Requirements for the holder of a timer magnet on a press lever:

- It holds a magnet 10 mm in diameter and 10 mm long. The magnet's outer end face must lie 39 mm below the axis of the clamping knob.
- The knob has an M5 stud, 10 mm long. It comes through a 3 mm steel lip and pulls the holder against the lip's flat inner face.
- A steel shelf lies 11 mm above the knob's axis.
- A fixed guard passes 16 mm from the lip's inner face; the holder must not touch it.
- A reed switch behind the guard must sense the magnet through it, so the holder must not draw the field away.
- The holder can be turned or taken off by hand.

The load is only the knob's grip. The press makes 200 strokes a day in a dry room, and 400 holders are needed a year.

Steel round the magnet would short its field, so the holder is aluminium, 6061-T6, turned from bar and anodised 10 µm.

A plain round pin of 14 mm leaves 2 mm to the guard. It is 46 mm long: 39 mm from the knob's axis down to the magnet's end face, and 7 mm above the axis, which leaves 4 mm under the shelf.

The magnet sits in a blind hole, 10.2 mm wide and 10 mm deep, flush with the lower end. The 0.2 mm is for adhesive, and the wall round it is 1.9 mm.

The cross hole for the M5 thread goes right through, so it is simple to drill and tap. The stud enters it by 7 mm once it has passed the lip. Both ends have 0.5 mm chamfers.

CAD program (FreeCAD, mm):

```python
"""Magnet pin. The origin is the middle of its top end, 7 mm above the knob's axis; z points up."""

import FreeCAD as App
import Part
from FreeCAD import Vector

WAND_D = 14
WAND_L = 46
WAND_KNOB = 7
MAGNET_D, MAGNET_H = 10, 10  # the timer's magnet

pin = Part.makeCylinder(WAND_D / 2, WAND_L, Vector(0, 0, -WAND_L))
pin = pin.makeChamfer(0.5, [e for e in pin.Edges if isinstance(e.Curve, Part.Circle)])
pin = pin.cut(
    Part.makeCylinder(5 / 2, 2 * WAND_D, Vector(-WAND_D, 0, -WAND_KNOB), Vector(1, 0, 0))
)
pin = pin.cut(
    Part.makeCylinder((MAGNET_D + 0.2) / 2, MAGNET_H, Vector(0, 0, -WAND_L))
)

result = pin
Part.show(result)
```
